A battery has two terminals for each pole, side by side, and one internal cable feeds both. The part wanted joins the pair from below and takes that cable. The terminals are copper pins 16 in diameter, 35 apart, ending in one plane, each with an M8 thread from below; bolt heads with washers need 8.9 under the joint.

The cable carries 100 A and ends in an M8 lug 14 wide. It has to be bolted on from the front, the only open side once the battery is assembled. An earthed bracket starts 36 to one side of the pair's middle and must stay at least 3 away. Below the pins there is 60 of free height. One part serves plus and one minus, 6,000 a year in all.

The pins are bolted from below but the cable from the front, so the part is an angle: a flat under the pins and a leg hanging down in front of them.

It is copper, 58 wide and 3 thick, which covers both pin faces and stays 7 from the earthed bracket. At 100 A the full section carries 0.6 A/mm², and every section through a hole stays under 1, so the joint adds hardly any heat.

The leg is 36 long with its hole 24 below the pins. The nut behind the lug then sits 3 below the pins' bolt heads, and a spanner can reach it. All three holes are 9 for M8, which allows for pins slightly off pitch. The leg's lower corners are bevelled by 14.

With a single bend, laser cutting and folding is cheaper than a die at this number. The link is tumbled to take off burrs and tinned, so the contacts do not oxidise.

The model, in OpenSCAD:

```openscad
// Terminal link. Joins a pair of pins from below, its top on z = 0; the front leg takes a lug M8.

$fn = 96;

CLEAR_M8 = 9;  // clearance hole
BUS_CORNER = 3;
TERMINAL_PITCH = 35;
LINK_W = 58;
LINK_T = 3;
LINK_FRONT = -20;
LINK_REAR = 11;
LINK_DROP = 24;
LINK_LEG = 36;
LINK_BEVEL = 14;
eps = 0.01;

function arc(centre, r, from, to, steps = $fn / 4) =
    [for (i = [0 : steps])
        let (a = from + (to - from) * i / steps)
        centre + r * [cos(a), sin(a)]];

// The section of the folded sheet, y to the right and z up; the bend has t as inner radius.
module folded(t) {
    centre = [LINK_FRONT + 2 * t, -2 * t];
    polygon(concat(
        [[LINK_REAR, 0]],
        arc(centre, 2 * t, 90, 180),
        [[LINK_FRONT, -LINK_LEG], [LINK_FRONT + t, -LINK_LEG]],
        arc(centre, t, 180, 90),
        [[LINK_REAR, -t]]
    ));
}

// Cuts the bevel at the foot of the front leg, on the +x side.
module bevel_cutter() {
    translate([LINK_W / 2, LINK_FRONT + LINK_T + eps, -LINK_LEG])
        rotate([90, 0, 0])
            linear_extrude(LINK_T + 2 * eps)
                polygon([
                    [-LINK_BEVEL - eps, -eps],
                    [eps, -eps],
                    [eps, LINK_BEVEL + eps]
                ]);
}

// Rounds the rear corner of the top, on the +x side.
module corner_cutter() {
    translate([LINK_W / 2 - BUS_CORNER, LINK_REAR - BUS_CORNER, -LINK_T - eps])
        linear_extrude(LINK_T + 2 * eps)
            difference() {
                square(BUS_CORNER + eps);
                circle(BUS_CORNER);
            }
}

module link() {
    difference() {
        rotate([90, 0, 90])
            linear_extrude(LINK_W, center = true)
                folded(LINK_T);

        for (side = [0, 1])
            mirror([side, 0, 0]) {
                bevel_cutter();
                corner_cutter();
                translate([TERMINAL_PITCH / 2, 0, -LINK_T - eps])
                    cylinder(h = LINK_T + 2 * eps, d = CLEAR_M8);
            }

        translate([0, LINK_FRONT + LINK_T + eps, -LINK_DROP])
            rotate([90, 0, 0])
                cylinder(h = LINK_T + 2 * eps, d = CLEAR_M8);
    }
}

link();
```
